Legs that get in the way of a 30 t rail transfer car must meet a light bar first, which slides in and trips a stop. Design that bar, for 24 a year.

Datum: rail head and the car's middle line. Two rods hold the bar at 105 high, 880 to each side. Each ends in a spigot of 12 diameter and 6 length, between a shoulder of 18 and a washer of 24. A spring of 26 diameter pushes the bar against each washer with 36 N. One end may go in 240 while the other stays, and the welded brackets may be 6 mm out.

Brackets 118 wide stand behind, centred on the rods. The bar's face must stop 138 ahead of them. Fixed arms lie above 176. Keep at least 40 above the rail. The car's end is 1900 wide between its corners.

The bar should be light, as its mass hits first, so I fold a channel from 3 mm aluminium 5052-H32. It weighs about 3 kg. It is 2000 long, 50 past the start of each corner, and stands from 50 to 130 high. The 3 mm also leave half of each 6 mm spigot as play for tilting.

Its flanges are only 50 deep. The spring holds the bar upright with 36 N x 12 mm = 0.43 N·m at each rod, and the bar's weight tips it with about 0.24. Flanges of 100 would tip it with nearly 0.8.

The stop at 138 therefore comes from two tongues, 80 wide, that reach back from the top flange beyond the springs and meet the brackets. They sit 960 from the middle, flush with the bar's ends, and lap the brackets by 19 while the bar is square. Inside the springs, at 800, they would lap by 19 too, but only while the bar is square. When one end goes in 240 alone, its tongue would swing toward the middle: by 34 at the slot, where it would miss the bracket by 15, and by 18 at the hole, where it would barely touch. At 960 the swing carries the tongue further onto its bracket, to a lap of 52 at the slot and 37 at the hole, and it stays 9 above the spring. It meets the bracket's outer edge first, so an end that goes in alone stops after 231, with the face 147 ahead of the bracket at the rod.

One rod has a 13.5 hole. The other has a slot 56 long: a skewed bar needs 16 mm more between its rods, and the welding 6.

The model, in build123d:

```python
"""Bumper bar. Lies with its face on z = 0: x runs across from the car's middle line, y is the height above the rail head, and z runs back toward the car. Its flanges are short, so that the springs hold it upright."""

from build123d import *

CLEARANCE = 50
BRACKET_Y = 880
ARM_L = 138
BUMPER_H, BUMPER_LIP, BUMPER_T, BUMPER_L, ROD_Z = 80, 50, 3, 2000, 105
TONGUE_Y, TONGUE_W = 960, 80
BAR_HOLE = 13.5
BAR_SLOT = 56
SIDES = (-1, 1)


def folded(points, thickness, radius, plane=Plane.XY):
    """The section of a folded sheet. The points follow its outer face and turn left at every bend."""
    line = [Vector(*p) for p in points]
    normals = [(b - a).normalized().rotate(Axis.Z, 90) for a, b in zip(line, line[1:])]
    inner = [p + (m + n) * (thickness / (1 + m.dot(n))) for p, m, n in zip(line, normals[:1] + normals, normals + normals[-1:])]
    with BuildSketch(plane) as section:
        with BuildLine():
            FilletPolyline(*line, radius=radius + thickness)
            FilletPolyline(*inner, radius=radius)
            Line(line[0], inner[0])
            Line(line[-1], inner[-1])
        make_face()
    return section.sketch


top = CLEARANCE + BUMPER_H
with BuildPart() as bar:
    outline = [(CLEARANCE, BUMPER_LIP), (CLEARANCE, 0), (top, 0), (top, BUMPER_LIP)]
    extrude(folded(outline, BUMPER_T, BUMPER_T, Plane.YZ), BUMPER_L / 2, both=True)
    with BuildSketch(Plane.XZ.offset(-top)) as tongues:  # beyond the springs, so that a skewed bar meets the brackets too; a square one does so when its face is ARM_L ahead of them
        with Locations(*[(s * TONGUE_Y, BUMPER_LIP) for s in SIDES]):
            Rectangle(TONGUE_W, ARM_L - BUMPER_LIP, align=(Align.CENTER, Align.MIN))
        fillet(tongues.vertices().group_by(Axis.Y)[-1], 4)
    extrude(amount=BUMPER_T)
    with BuildSketch():
        with Locations((-BRACKET_Y, ROD_Z)):
            Circle(BAR_HOLE / 2)
        with Locations((BRACKET_Y, ROD_Z)):  # takes up 6 of welding and 16 when one end goes in alone
            SlotOverall(BAR_SLOT, BAR_HOLE)
    extrude(amount=BUMPER_T, mode=Mode.SUBTRACT)

result = bar.part
```
